- Holds 19 spring probes on the live (robot) side of a tool changer, insulated and out of a finger's reach.
- Datum: the robot half's face; plus is towards the tool.
- Probes: one central, six on a 4.7 mm radius starting at 0°, twelve on 9.2 mm starting at 15°. Barrel 2.2 mm, stepping to a 1.5 mm shank at −12; tails end at −21. Free tips stand at +5, the central earth at +6.
- Tool pins: 2 mm diameter, reaching down to +4. The tool's own block face is at +9.
- Housing: 30 mm recess with its shoulder at −13, where a plate at −10 or a set screw from the side holds the block; then a 26.4 mm bore to −17. A 2.5 mm dowel stands 15.4 mm off the axis, at 90° in the probes' pattern.
- Seals: O-ring 24 x 1.5 in the bore; a V-ring for a 26 mm shaft in front.
- Up to 250 V, 5 A. Dust and splashes.
- 1,000 a year.

The front face stands at +7.5. That puts the live tips 2.5 mm below it and the earth tip 1.5 mm, and still leaves 1.5 mm to the tool's block. The tool's pins come in through 3.2 mm wells, 4 mm deep, with 0.6 mm of room all round. At the closest pitch, 4.7 mm, 1.5 mm of wall remains between wells.

Each probe sits in a 2.25 mm hole that steps to 1.55 mm at −12. The step sets its height and takes its spring force; the 0.05 mm of room is for the epoxy that seals it.

The body is 26 mm in diameter. A 3 mm flange fills the housing's recess, a notch in its rim takes the dowel so the pattern cannot be turned, and a 2 mm groove near the tail holds the O-ring.

Phenolic laminate insulates and machines cleanly: the block is turned from rod, then drilled.

The part in CadQuery (millimetres):

```python
"""Master signal block."""

import math
import cadquery as cq


def ring_of(radius, angles):
    """Points on a circle about the z axis."""
    return [(radius * math.cos(math.radians(a)), radius * math.sin(math.radians(a))) for a in angles]


LEAD_IN = 0.5
DOWEL_PLAY = 0.05
FACE_GROOVE = 2
FACE_GROOVE_DEPTH = 1.15
BLOCK_D, BLOCK_FLANGE_D, BLOCK_FLANGE, BLOCK_SEAT, FRONT_WALL = 26, 30, 3, -13, -17
BLOCK_TAIL_D, BLOCK_PLAY = BLOCK_D + 0.4, 0.05
BLOCK_SEAL_Z = -15
KEY_D = 2.5
KEY_AT = 15.4
BLOCK_FACE = 7.5  # the master's is the live side: its probes lie under the face, out of a finger's reach
SIGNAL_RINGS = (4.7, 9.2)
SIGNAL_PINS = [(0, 0), *ring_of(SIGNAL_RINGS[0], range(0, 360, 60)), *ring_of(SIGNAL_RINGS[1], range(15, 375, 30))]
SIGNAL_D = 2
SHANK = 1.5  # the step down to it sets a pin's or probe's height and takes its force
PROBE_EXTRA, PROBE_SEAT, BOND = 0.2, -12, 0.05  # a probe's barrel over its plunger, and its step; room for the epoxy that seals pins and probes
SIGNAL_WELL = (3.2, 4)  # diameter, depth; the tool's pins reach the master's probes through these


def groove(outer_r, root_r, z, width):
    """The corners of an outside groove about z, from top to bottom."""
    return [(outer_r, z + width / 2), (root_r, z + width / 2), (root_r, z - width / 2), (outer_r, z - width / 2)]


def block_section():
    r, flange, face, top, end = BLOCK_D / 2, (BLOCK_FLANGE_D - BLOCK_PLAY) / 2, BLOCK_FACE, BLOCK_SEAT + BLOCK_FLANGE, FRONT_WALL
    return [(0, face), (r - LEAD_IN, face), (r, face - LEAD_IN), (r, top), (flange, top), (flange, BLOCK_SEAT + LEAD_IN), (flange - LEAD_IN, BLOCK_SEAT),
            (r, BLOCK_SEAT), *groove(r, BLOCK_TAIL_D / 2 - FACE_GROOVE_DEPTH, BLOCK_SEAL_Z, FACE_GROOVE), (r, end + LEAD_IN), (r - LEAD_IN, end), (0, end)]


result = (
    cq.Workplane("XZ")
    .polyline(block_section())
    .close()
    .revolve(360, (0, 0, 0), (0, 1, 0))
    .faces(">Z")
    .workplane(origin=(0, 0, 0))
    .pushPoints(SIGNAL_PINS)
    .cboreHole(SHANK + BOND, *SIGNAL_WELL)
    .faces(">Z")
    .workplane(origin=(0, 0, 0))
    .pushPoints(SIGNAL_PINS)
    .hole(SIGNAL_D + PROBE_EXTRA + BOND, BLOCK_FACE - PROBE_SEAT)
    .copyWorkplane(cq.Workplane("XY", origin=(0, KEY_AT, BLOCK_SEAT + BLOCK_FLANGE)))
    .circle((KEY_D + DOWEL_PLAY) / 2)
    .cutBlind(-BLOCK_FLANGE)
)
```
